- One half of a folding hinge in the side frame of a walking exoskeleton; 60,000 a year.
- Datum: the hinge axis, at mid-width.
- Other half: a head 33 mm wide. On each side a 6 mm pin turns in a flanged bush, 8 mm outside, 6 long, with a flange 12 x 1 mm against the head.
- Side tube: starts 18 mm from the axis, square to it. Flat oval, 35 x 16 mm outside, 32.6 x 13.6 inside, with a 3.4 mm hole in its inner broad side 12 mm from its end.
- Motion: 90° inward. When open, the head stops it on a flat 8 mm off the tube's mid-plane, 13.9 to 17.3 mm from the axis. At 90° the head's flat side, 8 mm off its own mid-plane and then at 60° to the tube, stops it.
- Loads: 32 N m, reversing, about a line square to the hinge axis and 30° off the tube; 21 N m against the open stop.
- A wire bundle 3.6 mm thick passes from the tube between the pins. A silicone grommet for a mouth of 25 x 7.6 mm, 4 mm deep, grips and seals it inside the tube. Outdoor use.

The 32 N m reaches the pins as a couple. With the bushes 39 mm apart, each carries 820 N, or 23 MPa on 6 x 6 mm. So the ears stand outside the head, 35.4 mm apart, which leaves 0.2 mm beside each bush flange, and 5.3 mm thick.

At this volume the fork, stop and tube joint are one A380 casting. It parts on the mid-plane, and the fork's gap opens by 1.5° both ways from there. The bush seats are reamed in line.

A bar between the ears, flat at 8 mm off the mid-plane, meets the open stop. Its inner edge is cut back to 13.9 mm from the axis, so that it meets the head's side only at 90°: 13.9 x sin 60° - 8 x cos 60° = 8.0 mm. Beyond the bar a 24 mm spigot fills the tube with 0.1 mm all round for adhesive. A side core hollows it for the wires, 0.9 mm off centre. That leaves about 4 mm of metal for an M3 thread on the side of the tube's hole.

CAD program (CadQuery, mm):

```python
"""Fold knuckle. z runs along the hinge axis, x into the tube, y to the inner side, toward which it folds."""

import math
import cadquery as cq


def sin(degrees):
    return math.sin(math.radians(degrees))


def cos(degrees):
    return math.cos(math.radians(degrees))


def tan(degrees):
    return math.tan(math.radians(degrees))


def polar(r, degrees):
    return r * cos(degrees), r * sin(degrees)


CAST_DRAFT = 1.5
TUBE_H, TUBE_W, TUBE_R, TUBE_WALL = 35, 16, 7, 1.2
GLUE_GAP = 0.1
KNUCKLE_CORE = 7
PASSAGE_H, PASSAGE_W, PASSAGE_OFF = 25, 7.6, 0.9  # wire way through the spigot, clear of the screw
HINGE_SPIGOT, HINGE_SCREW = 24, 12
FOLD_R = 11
FOLD_REACH = 18
FOLD_BASE = 12
HEAD_HALF = 16.5
FORK_HALF = 23
FOLD_BUSH = (6, 8, 6, 12, 1)  # bore, outside, length, flange, flange thickness
FORK_GAP = HEAD_HALF + FOLD_BUSH[4] + 0.2


def oblong(width, height, radius):
    return cq.Sketch().rect(width, height).vertices().fillet(radius)


def spigot(start, length, inset=TUBE_WALL + GLUE_GAP):
    """The stub that a tube sits on, with its lead-in."""
    lead = 1
    section = oblong(TUBE_W - 2 * inset, TUBE_H - 2 * inset, TUBE_R - inset)
    stub = cq.Workplane("YZ", origin=(start, 0, 0)).placeSketch(section).extrude(length - lead)
    tip = cq.Workplane("YZ", origin=(start + length - lead, 0, 0)).placeSketch(section).extrude(lead, taper=25)
    return stub.union(tip)


def passage(end, depth):
    """The side core that hollows a spigot for the wires."""
    mouth = cq.Plane(origin=(end, -PASSAGE_OFF, 0), xDir=(0, 1, 0), normal=(-1, 0, 0))
    return cq.Workplane(mouth).placeSketch(oblong(PASSAGE_W, PASSAGE_H, 3.4)).extrude(depth, taper=1)


def knuckle_casting():
    half = TUBE_W / 2
    body = (
        cq.Workplane("XY")
        .moveTo(FOLD_REACH, -half)
        .lineTo(FOLD_REACH, half)
        .lineTo(*polar(FOLD_R, 80))
        .threePointArc((-FOLD_R, 0), polar(FOLD_R, -80))
        .close()
        .extrude(FORK_HALF, both=True)
    )
    side = [(-FOLD_R - 1, FORK_HALF), (FOLD_BASE, FORK_HALF), (FOLD_REACH, FORK_HALF - 4)]
    drafted = (
        cq.Workplane("XZ")
        .polyline(side + [(x, -z) for x, z in reversed(side)])
        .close()
        .extrude(FOLD_R + 1, both=True, taper=CAST_DRAFT)
    )

    lean = (FOLD_R + 1) * tan(CAST_DRAFT)
    waist = [(-FOLD_R - 1, FORK_GAP + lean), (0, FORK_GAP), (FOLD_R + 1, FORK_GAP + lean)]
    web = (
        cq.Workplane("XY")
        .polyline([
            (FOLD_BASE + 0.3, -half),
            (FOLD_REACH + 1, -half),
            (FOLD_REACH + 1, half),
            (FOLD_BASE + 1.9, half),
            (FOLD_BASE + 0.2, 4),
            (FOLD_BASE, 0),
        ])
        .close()
        .extrude(FORK_HALF, both=True)
    )
    gap = (
        cq.Workplane("YZ")
        .polyline(waist + [(y, -z) for y, z in reversed(waist)])
        .close()
        .extrude(FOLD_REACH, both=True)
        .cut(web)
    )

    return (
        body.intersect(drafted)
        .cut(gap)
        .union(spigot(FOLD_REACH - 0.5, HINGE_SPIGOT + 0.5))
        .cut(passage(FOLD_REACH + HINGE_SPIGOT, HINGE_SPIGOT + KNUCKLE_CORE))
    )


bush_bore = cq.Workplane("XY").circle(FOLD_BUSH[1] / 2).extrude(FORK_HALF, both=True)
screw_hole = (
    cq.Workplane(cq.Plane(origin=(FOLD_REACH + HINGE_SCREW, 0, 0), xDir=(1, 0, 0), normal=(0, 1, 0)))
    .circle(3 / 2)
    .extrude(TUBE_W)
)

result = knuckle_casting().cut(bush_bore).cut(screw_hole)
```
